Two of the four rotors on our mini quadcopter turn anticlockwise, seen from above. This note covers their propeller, 400,000 a year.

Heights are from the motor's top face. The steel shaft is 0.8 mm across and ends at 5.6 mm. The motor's cap reaches 0.95 mm. Neighbouring shafts stand 70 mm apart in flight, and the craft may span 130 mm over its blades.

Folded, two shafts come within 13.3 mm of each other, and the blades must lie side by side above a hull whose top is at 2.85 mm.

Each rotor lifts 9.5 g in hover at about 23,000 rpm, and 15 g at 29,000 rpm. Users will hit furniture with it and push on spares by hand, without glue or tools.

Polypropylene bends where a stiffer plastic would chip, and moulding gives the twisted blade in one shot.

I take a diameter of 45 mm: 70 + 45 = 115 mm over the blades, within the 130. The blades twist from 27° at the root to 12° at the tip, because the tip moves fastest. They are 6 mm wide at their broadest, which lets folded neighbours lie parallel at a slant. Their lowest edge stays about 0.15 mm above the hull's top.

At 29,000 rpm a blade of some 0.07 g pulls with about 7 N. On roughly 2.2 mm² at the hub that is 3 MPa, far below what the material bears.

The bore is 0.75 mm, a push fit on the shaft. It steps down to 0.5 mm at the shaft's end, so the propeller always stops at the same height, 0.3 mm clear of the cap. The narrow part runs out at the top and lets air escape.

The model, in build123d:

```python
"""Propeller CCW. It turns about z, and z = 0 is the ground under the craft's feet, 25.05 mm below the motor's top face."""

import math
from functools import cache
from build123d import *

MOTOR_TOP = 25.05
SHAFT_D = 0.8
SHAFT_OUT = 5.6
PROP_D, HUB_D, HUB_LOW, HUB_TOP, BLADE_Z = 45, 3.6, 26.3, 31.7, 29.3
ROOT_PITCH, TIP_PITCH, BLADE_EDGE = 27, 12, 0.4
PROP_BORE, PROP_VENT = SHAFT_D - 0.05, 0.5  # the bore steps down where the shaft ends, which sets the height
BLADE = [(1, 2.4, 1), (3.5, 3.4, 0.95), (6, 4.5, 0.9), (9, 5.5, 0.9), (12, 6, 0.9), (15, 5.9, 0.9), (18, 5.1, 0.9), (20.3, 3.9, 0.9), (21.8, 2.4, 0.8), (PROP_D / 2, 0.9, 0.6)]


def turned(*profile):
    """A body of revolution about z, from (r, z) corners."""
    with BuildPart() as solid:
        with BuildSketch(Plane.XZ):
            Polygon(*profile, align=None)
        revolve(axis=Axis.Z)
    return solid.part


def blade_slope(radius):
    """How steeply an anticlockwise blade rises toward its leading edge."""
    return math.tan(math.radians(ROOT_PITCH + (TIP_PITCH - ROOT_PITCH) * 2 * radius / PROP_D))


@cache
def make_propeller_ccw():
    r = HUB_D / 2
    with BuildPart() as blade:
        for radius, width, thickness in BLADE:
            y, rise, edge = width / 2, width / 2 * blade_slope(radius), BLADE_EDGE / 2
            with BuildSketch(Plane((radius, 0, BLADE_Z), x_dir=(0, 1, 0), z_dir=(1, 0, 0))):
                with BuildLine():
                    back = ThreePointArc((y, rise + edge), (0, thickness - edge - 0.05), (-y, edge - rise))
                    face = ThreePointArc((-y, -edge - rise), (0, -edge - 0.05), (y, rise - edge))
                    Line(back @ 1, face @ 0)
                    Line(face @ 1, back @ 0)
                make_face()
        loft()
    with BuildPart() as propeller:
        with BuildSketch(Plane.XZ):
            with BuildLine():
                stem = Polyline((0, HUB_TOP), (0, HUB_LOW), (r - 0.25, HUB_LOW), (r - 0.2, BLADE_Z - 1.3), (r, BLADE_Z - 1.1), (r, HUB_TOP - 1.3))
                dome = RadiusArc(stem @ 1, (r - 1.3, HUB_TOP), -1.3)
                Line(dome @ 1, stem @ 0)
            make_face()
        revolve(axis=Axis.Z)
        with PolarLocations(0, 2):
            add(blade.part)
        add(propeller_bore(), mode=Mode.SUBTRACT)
    return propeller.part


def propeller_bore():
    r, seat = PROP_BORE / 2, MOTOR_TOP + SHAFT_OUT
    return turned((0, HUB_LOW), (r + 0.25, HUB_LOW), (r, HUB_LOW + 0.35), (r, seat), (PROP_VENT / 2, seat), (PROP_VENT / 2, HUB_TOP), (0, HUB_TOP))


result = make_propeller_ccw()
```
